Under this cover runs the belt that tilts a welding robot's wrist. It closes the right cheek of the forearm, whose rim is flat, about 427 mm long and 165 mm high, and lies 76 mm from the forearm's middle plane. The belt reaches 85 mm from that plane, and a turning motor shaft 88 mm. Ten M4 threads, 10 mm deep, lie in the rim at these places forward of and above the wrist axis: (48, -6), (-32, 56), (-125.5, 74.5), (-220, 94), (-337, 101), (-363.5, 46.5), (-338, -6), (-258, 22.5), (-157, -2.5) and (-57, -33.5). The rim's outline joins arcs at (0, 0), (-295, -150), (-330, 66) and (-344, 8), of 55, 260, 42 and 22 mm radius, and a hollow one at (-252, -62), of 78 mm. Screw heads must not catch on the work. It moves with the arm, among spatter and knocks from clamps. The yearly number is 400.

The cover has to be light, stand up to hot spatter and follow a curved outline. I sand cast it in A356. At 400 a year a pattern is enough, and the open shell needs no core.

It is 17 mm high with 4 mm walls, so its roof lies 89 to 93 mm from the middle plane. That leaves 4 mm over the belt but only 1 mm over the shaft's end, which must be checked on the first castings.

The sides lean by 6°, which frees the pattern, and the outer edge is rounded by 6 mm so that it slides off the work. The rim is milled for a flat joint.

Each screw passes through a 13 mm post, so tightening does not bend the roof. The heads sink into wells 8 mm wide and 5 mm deep. These cut into the rounded edge, which falls away there, so the 4 mm high head of a cap screw would stand up to 0.9 mm out of it and could catch on the work. I therefore use M4 x 20 screws with button heads, ISO 7380, 7.6 mm wide and 2.2 mm high, which stay about 2 mm below the surface. They pass through 12 mm of post and reach 8 mm into the forearm's threads. The holes are 4.5 mm.

The part in CadQuery (millimetres):

```python
"""Right cover, in the forearm's frame: x forward, y to the left, z up.

The origin lies on the forearm's middle plane, level with the wrist axis and 640 behind it.
"""

import math
import cadquery as cq


def polar(radius, angle, centre=(0, 0)):
    return centre[0] + radius * math.cos(math.radians(angle)), centre[1] + radius * math.sin(math.radians(angle))


FORK_LENGTH = 640  # from the origin forward to the wrist axis
WRIST_AXIS = (FORK_LENGTH, 0)
CHEEK_FACE = 76
COVER_FACE = 93
CHEEK = [(*WRIST_AXIS, 55), (345, -150, 260), (310, 66, 42), (296, 8, 22), (388, -62, -78)]
CLEARANCE = {3: 3.4, 4: 4.5, 5: 5.5, 6: 6.6, 8: 9, 10: 11, 12: 13.5, 14: 15.5}
COVER_BOLTS = [(688, -6), (608, 56), (514.5, 74.5), (420, 94), (303, 101), (276.5, 46.5), (302, -6), (382, 22.5), (483, -2.5), (583, -33.5)]
COVER_WALL = 4


def outline(level, rounds, inset=0):
    """The wire round circles (x, z, radius), taken anticlockwise and joined by tangents; a negative radius is a hollow corner."""
    rounds = [((x, y), r - inset) for x, y, r in rounds]
    pairs = list(zip(rounds, rounds[1:] + rounds[:1]))
    out = [math.degrees(math.atan2(b[1] - a[1], b[0] - a[0]) - math.acos((ra - rb) / math.dist(a, b))) for (a, ra), (b, rb) in pairs]
    sketch = cq.Workplane("XZ", origin=(0, level, 0))
    for k, (a, ra) in enumerate(rounds):
        swept = (out[k] - out[k - 1]) % 360 - 360 * (ra < 0)
        start, middle, end = (polar(ra, out[k - 1] + swept * t, a) for t in (0, 0.5, 1))
        sketch = sketch.lineTo(*start) if k else sketch.moveTo(*start)
        sketch = sketch.threePointArc(middle, end)
    return sketch.close()


def cover_form():
    return (
        outline(2 - CHEEK_FACE, CHEEK, -0.2)
        .extrude(COVER_FACE - CHEEK_FACE + 2, taper=6)
        .faces("<Y").edges().fillet(6)
    )


def cover_room():
    room = (
        outline(3 - CHEEK_FACE, CHEEK, COVER_WALL)
        .extrude(COVER_FACE - COVER_WALL - CHEEK_FACE + 3, taper=6)
        .faces("<Y").edges().fillet(3)
    )
    bosses = (
        cq.Workplane("ZX", origin=(0, COVER_WALL - COVER_FACE - 1, 0))
        .pushPoints([(z, x) for x, z in COVER_BOLTS])
        .circle(13 / 2)
        .extrude(COVER_FACE - CHEEK_FACE - COVER_WALL + 5, taper=3)
    )
    return room.cut(bosses)


def make_right_cover():
    rim = (
        cq.Workplane("XZ", origin=(0, 2 - CHEEK_FACE, 0))
        .moveTo((262 + 700) / 2, (116 - 60) / 2)
        .rect(700 - 262, 116 + 60)
        .extrude(2)
    )
    cover = cover_form().cut(cover_room()).cut(rim)
    # for button heads ISO 7380 M4: cap heads would stand out of the rounded edge
    return (
        cover.copyWorkplane(cq.Workplane("XZ", origin=(0, -COVER_FACE, 0)))
        .pushPoints(COVER_BOLTS)
        .cboreHole(CLEARANCE[4], 8, 5)
    )


result = make_right_cover()
```
